Between a stepper motor and the lead screw of a wafer lift runs an idler on a fixed steel stud.

- The stud stands on a plate. Its journal is 7.96 mm in diameter and 9.15 mm long, from the plate to a head 12 mm across.
- Motor gear: 40 teeth, centre 32 mm away. Screw gear: 20 teeth, centre 22 mm away, on the opposite side. Both have module 1 and 20°, and their teeth lie 1 to 9 mm from the plate.
- Up to 500 rpm in both directions, in runs of about 12 s.
- With the motor stalled, each mesh pushes with 1.9 N m / 0.020 m = 95 N. Both push the same way, so the stud takes 190 N.
- Room air.
- Yearly need: 100.

I let the gear itself be the bearing. In tin bronze CuSn12 it can run straight on the steel stud, with no bush to press in. It must not run dry, though: at 500 rpm the bore rubs at π × 0.008 × 500 / 60 = 0.21 m/s, and this bronze holds no oil of its own. The stud is greased before the gear goes on, and more grease is worked in beside its head at each service. The bore is 8 mm, which leaves 0.04 mm on the journal, and the worst pressure is 190 / (8 × 8.85) = 2.7 MPa.

The centre distances call for 24 teeth: 2 × 32 - 40, and equally 2 × 22 - 20. They are 8 mm wide like their neighbours. A tooth bends with about 95 / (8 × 1 × 0.34) = 35 MPa, first one way and then the other, which is modest for this bronze.

A boss 12 mm across and 0.85 mm high keeps the teeth off the plate. With it the gear is 8.85 mm long, so it floats 0.15 mm to each side of its middle place and stays in line with both neighbours.

Boss, rim and bore are turned in one chucking, and the teeth are hobbed on the bore.

The model, in CadQuery:

```python
"""Idler gear. Its teeth start at z = 0; the plate's face lies at z = -1."""

import math
import cadquery as cq

MODULE = 1
BACKLASH = 0.1
IDLER_TEETH = 24
GEAR_W = 8
GEAR_GAP = 1
STUD_D = 8
STUD_HEAD = 12
IDLER_FLOAT = 0.15


def sin(degrees):
    return math.sin(math.radians(degrees))


def cos(degrees):
    return math.cos(math.radians(degrees))


def spur_gear(count, width):
    """An involute gear of 20 degrees, with a tooth on +x."""
    pitch = count * MODULE / 2
    base, root, tip = pitch * cos(20), pitch - 1.25 * MODULE, pitch + MODULE
    foot = max(base, pitch - MODULE)

    def involute(r):
        angle = math.acos(min(base / r, 1))
        return math.degrees(math.tan(angle) - angle)

    def polar(r, angle):
        return r * cos(angle), r * sin(angle)

    def flank(r, tooth, side):
        half = math.degrees((math.pi * MODULE / 2 - BACKLASH) / (2 * pitch)) + involute(pitch) - involute(r)
        return polar(r, 360 * tooth / count + side * half)

    flat = cq.Workplane("XY").moveTo(*flank(root, 0, -1))
    for k in range(count):
        flat = (
            flat.lineTo(*flank(foot, k, -1))
            .threePointArc(flank(pitch, k, -1), flank(tip, k, -1))
            .threePointArc(polar(tip, 360 * k / count), flank(tip, k, 1))
            .threePointArc(flank(pitch, k, 1), flank(foot, k, 1))
            .lineTo(*flank(root, k, 1))
            .threePointArc(polar(root, 360 * (k + 0.5) / count), flank(root, k + 1, -1))
        )
    return flat.close().extrude(width)


boss = (
    cq.Workplane("XY", origin=(0, 0, IDLER_FLOAT - GEAR_GAP))
    .circle(STUD_HEAD / 2)
    .extrude(GEAR_GAP - IDLER_FLOAT)
)

gear = (
    spur_gear(IDLER_TEETH, GEAR_W)
    .union(boss)
    .faces(">Z")
    .workplane(origin=(0, 0, 0))
    .hole(STUD_D)
)

result = gear
```
